On each arm of a spur, a swinging piece carries the button for the boot strap. Sizes are from its hinge axis, which runs along the arm.

- Two fixed knuckles, 6 mm long and 2.75 mm in radius, stand 14 mm apart. A 2.5 mm wire through them swells to as much as 2.6 mm when fitted.
- The boot's surface is 2.75 mm to the inner side. Nothing may pass it with the piece upright.
- The arm's top is 3.1 mm below; its inner face is level with the boot's surface, and the edge between is rounded 1 mm.
- The button has a 22 mm head, a 6.3 mm stem and a 3.9 mm tenon, 5 mm long, to be riveted.
- It must swing freely, at least 80° inward and 90° outward from upright.
- The strap pulls 100 N on the stem, upward or forward along the arm.

Used outdoors. 6,000 a year.

A barrel and a flat leaf in one piece suit investment casting in steel, with the holes drilled afterwards and the surface browned.

The barrel is 5.5 mm across and 13.4 mm long, leaving 0.6 mm of end play. Its 2.9 mm bore stays free on a swollen wire and leaves a 1.3 mm wall. The leaf is 3 mm thick and lies on the boot side of the axis, exactly level with the boot's surface. Folded inward, it stops on the arm's rounded edge at 100°.

The button sits 19 mm up, so its head clears the axis by 8 mm. A forward pull then gives 1,900 N·mm, or 142 N at each end of the barrel. The leaf is 26 mm wide just above the knuckles, which it clears by 0.85 mm, and narrows to a 12 mm round end.

The 4 mm button hole has a 7 mm countersink on the boot side, so the riveted tenon can be dressed flush.

The model, in CadQuery:

```python
"""Hanger."""

import cadquery as cq

EDGE_R = 0.5
HINGE_L, KNUCKLE_L = 26, 6
KNUCKLE_R = 2.75
END_PLAY = 0.6
BARREL_BORE = 2.9
REACH = 19  # hinge axis to button
LEAF_T, LEAF_R = 3, 6
WING_FROM, WING_TO, WING_R = 3.6, 7.5, 1.5
WAIST_AT, WAIST_R = 10, 7
TENON_HOLE, SINK_D = 4, 7
GAP_L = HINGE_L - 2 * KNUCKLE_L
BARREL_L = GAP_L - END_PLAY


def hanger_casting():
    """A bell-shaped leaf on a barrel, lying on the side that faces the boot; the hinge axis is x."""
    side = [(BARREL_L / 2 - EDGE_R, 0), (BARREL_L / 2 - EDGE_R, WING_FROM), (HINGE_L / 2, WING_FROM),
            (HINGE_L / 2, WING_TO), (LEAF_R, WAIST_AT), (LEAF_R, REACH)]
    leaf = (
        cq.Workplane("XY", origin=(0, 0, -KNUCKLE_R))
        .polyline(side)
        .threePointArc((0, REACH + LEAF_R), (-LEAF_R, REACH))
        .polyline([(-x, y) for x, y in reversed(side)])
        .close()
        .extrude(LEAF_T)
    )
    leaf = leaf.edges("|Z").filter(lambda e: abs(e.Center().y - WAIST_AT) < 1).fillet(WAIST_R)
    leaf = leaf.edges("|Z").edges("<X or >X").fillet(WING_R)
    leaf = leaf.faces("|Z").edges().filter(lambda e: e.Center().y > WING_FROM - 0.1).fillet(EDGE_R)

    barrel = (
        cq.Workplane("XY")
        .moveTo(-BARREL_L / 2, 0)
        .vLineTo(-KNUCKLE_R + EDGE_R)
        .tangentArcPoint((EDGE_R, -EDGE_R))
        .hLineTo(BARREL_L / 2 - EDGE_R)
        .tangentArcPoint((EDGE_R, EDGE_R))
        .vLineTo(0)
        .close()
        .revolve(360, (0, 0, 0), (1, 0, 0))
    )
    return leaf.union(barrel)


bore = cq.Workplane("YZ").circle(BARREL_BORE / 2).extrude(HINGE_L / 2, both=True)

result = (
    hanger_casting()
    .cut(bore)
    .copyWorkplane(cq.Workplane("YX", origin=(0, REACH, -KNUCKLE_R)))
    .cskHole(TENON_HOLE, SINK_D, 90)
)
```
